A transformer's core is held between upper and lower steel clamps. When the network faults, the coils try to push the clamps apart. Design the link that holds them together; two serve each limb, one on each face.

- Datum: the limb's axis and the middle of the core's height.
- Heavy slotted spring pins of 25 mm are driven through the clamps, 595 mm above and below the datum, and reach 11 mm into the link.
- Between the core's face, 120 mm from the axis, and the clamp's back there are 14 mm. A 2 mm insulating board takes part of it, and the link must fill the rest.
- The coil's inner cylinder, 141 mm in radius, is lowered over the limb afterwards.
- The fault thrusts with 112 kN a limb.
- Hot mineral oil; 240 a year.

Each link pulls with half the thrust, 56 kN. A straight bar with a hole at each end is all that needs, so it is sawn from flat bar and drilled.

The gap fixes the thickness at 12 mm. Width is the free choice. At 50 mm the section beside the pin is (50 - 25) × 12 = 300 mm², which gives 187 MPa. S355 leaves a factor of 1.9; S235 would leave only 1.26. The pin presses on its hole with 56,000 / (25 × 11) = 204 MPa.

A much wider bar would meet the coil. The outer corners of this one lie √(134² + 25²) = 136 mm from the axis, so the cylinder passes with nearly 5 mm to spare.

The holes are 1,190 mm apart and the bar runs 45 mm past each, 1,280 mm in all. Tearing out an end would have to shear 2 × 32.5 × 12 mm², at 72 MPa.

The part in CadQuery (millimetres):

```python
"""Tie plate. y is up, from the middle of the core's height; z = 0 is the face toward the core, 122 mm from the limb's axis, and z points away from the core."""

import cadquery as cq

CORE_STEPS = ((260, 42.5), (240, 65), (210, 87), (170, 107), (120, 120))
CORE_W = CORE_STEPS[0][0]
WINDOW_H = 900
YOKE_PAD_T = 10
YOKE_SPAN = WINDOW_H + CORE_W
CLAMP_H = 250
TIE_W = 50
TIE_T = 12
TIE_END = 45
TIE_PIN_D = 25
CLAMP_SPAN = YOKE_SPAN + CORE_W + 2 * YOKE_PAD_T - CLAMP_H

length = TIE_W
width = CLAMP_SPAN + 2 * TIE_END
thickness = TIE_T
holes = [(0, -CLAMP_SPAN / 2), (0, CLAMP_SPAN / 2)]

result = (
    cq.Workplane("XY")
    .rect(length, width)
    .pushPoints(holes)
    .circle(TIE_PIN_D / 2)
    .extrude(thickness)
)
```
